Rear closure for the two big rotary joints of the manipulator, so 24 a year. Oil inside stands up to 0.55 bar above the sea.

It plugs into a can 116 mm outside with a 108 bore, opened to 109.2 over the first 9 mm. Three radial M4 screws come through the can 6 mm from its end, and the seal is an O-ring of 2 mm cord. The servo drive's face lies 26 mm inside the can's end. Between it and your part, two plugs and about 75 mm of slack wire for each must find room.

Outside it carries two electrical connectors, 7/16-20 UNF with 17 mm hexagons, and two M6 hose fittings with 10 mm hexagons, since power and oil run on to the next joint. The whole joint is pushed through 116 mm clamp rings with this end first.

The oil pushes with 0.055 × π/4 × 108² = 500 N, or 170 N for each screw, so strength is easy. The end wall is 8 mm thick for the connectors' sake: that gives a 7/16-20 thread six turns.

The spigot is 18 long. It fills the can's wide mouth where the screws bite, and carries the O-ring's groove 11.5 mm in, beyond the screw holes. Inside it is bored to 85 mm, right up to the end wall, which leaves the full 26 mm of depth for plugs and slack wire.

The connectors sit 26 mm apart and the M6 ports 40 apart, crosswise, so every hexagon can be reached. The rim is just under 116, with a 3 mm chamfer to lead it through the clamp rings.

It's 6061, turned in two chuckings, with the ports milled and the radial threads drilled in a jig, then hard anodised.

The model, in CadQuery:

```python
"""Large joint cap. z runs from the joint's output face out through the cap: the can's end lies at z = 157, the cap's outer face at z = 165."""

import cadquery as cq

SPIGOT_PLAY = 0.06
SPIGOT_L = 18
SPIGOT_SCREW = 6
GLAND_AT, GLAND_W, GLAND_DEPTH = 11.5, 2.8, 1.55  # groove that squeezes a 2 mm cord by 22 %
RELIEF = 1.2
RELIEF_L = 9
DRIVE_T = 8
PORT_THREAD = 11.11
JOINT_WALL = 4
JOINT_CAP_T = 8
CAN_PLAY = 0.06
REDUCER_Z = 12
BRAKE_L = 14
SLEEVE_WEB = 9
END_PLATE_T = 8
JOINT_PORTS = [(0, -13), (0, 13)]
OIL_PORTS = [(-20, 0), (20, 0)]


class JointSize:
    """All sizes of a joint, from those of its can, reducer and motor."""

    def __init__(self, can, pilot_l, flange, stack, winding):
        self.can = can
        self.bore = can - 2 * JOINT_WALL
        self.flange_z = REDUCER_Z + pilot_l
        self.sleeve_z = self.flange_z + flange
        self.stack_z = self.sleeve_z + SLEEVE_WEB + winding + 1  # winding: each end's overhang
        self.plate_z = self.stack_z + stack + winding + 5
        self.brake_z = self.plate_z + END_PLATE_T
        self.servo_z = self.brake_z + BRAKE_L
        self.tube_end = self.servo_z + 2 * DRIVE_T + SPIGOT_L
        self.length = self.tube_end + JOINT_CAP_T


LARGE = JointSize(116, pilot_l=36, flange=10, stack=18, winding=5)  # slew and lift
PITCH = {4: 0.7}


def drill(body, diameter, depth, across, z, count=3):
    """Blind holes towards the axis, from places on a circle of diameter across."""
    tool = cq.Workplane("YZ", origin=(across / 2, 0, z)).circle(diameter / 2).extrude(-depth)
    for k in range(count):
        body = body.cut(tool.rotate((0, 0, 0), (0, 0, 1), 360 * k / count))
    return body


def tap(body, size, depth, across, z):
    """Blind threads, with their core holes running on."""
    body = drill(body, size, depth, across, z)
    return drill(body, size - PITCH[size], depth + 2.5 * PITCH[size], across, z)


size = LARGE

rim, room = (size.can - CAN_PLAY) / 2, size.bore / 2 - 11.5

# spigot with its O-ring groove
r, root = (size.bore - SPIGOT_PLAY) / 2, size.bore / 2 - GLAND_DEPTH
near, far = size.tube_end - GLAND_AT, size.tube_end - GLAND_AT - GLAND_W
tip = size.tube_end - SPIGOT_L

# collar for radial screws, which fills the relief of its bore
collar = (size.bore + RELIEF) / 2 - 0.05

cap = (
    cq.Workplane("XZ")
    .polyline([
        (0, size.length),
        (rim, size.length),
        (rim, size.tube_end),
        (collar, size.tube_end),
        (collar, size.tube_end - RELIEF_L),
        (r, size.tube_end - RELIEF_L),
        (r, near),
        (root, near),
        (root, far),
        (r, far),
        (r, tip),
        (room, tip),
        (room, size.tube_end),
        (0, size.tube_end),
    ])
    .close()
    .revolve(360, (0, 0, 0), (0, 1, 0))
)
cap = cap.faces(">Z").edges().chamfer(3)
cap = cap.faces("<Z").edges(cq.selectors.RadiusNthSelector(-1)).chamfer(0.8)
cap = cap.faces("<Z").edges(cq.selectors.RadiusNthSelector(0)).chamfer(1)

cap = tap(cap, 4, 8, size.bore + RELIEF, size.tube_end - SPIGOT_SCREW)

cap = (
    cap.faces(">Z")
    .workplane(origin=(0, 0, size.length))
    .pushPoints(JOINT_PORTS)
    .hole(PORT_THREAD, JOINT_CAP_T)
    .pushPoints(OIL_PORTS)
    .hole(6, JOINT_CAP_T)  # M6
)

result = cap
```
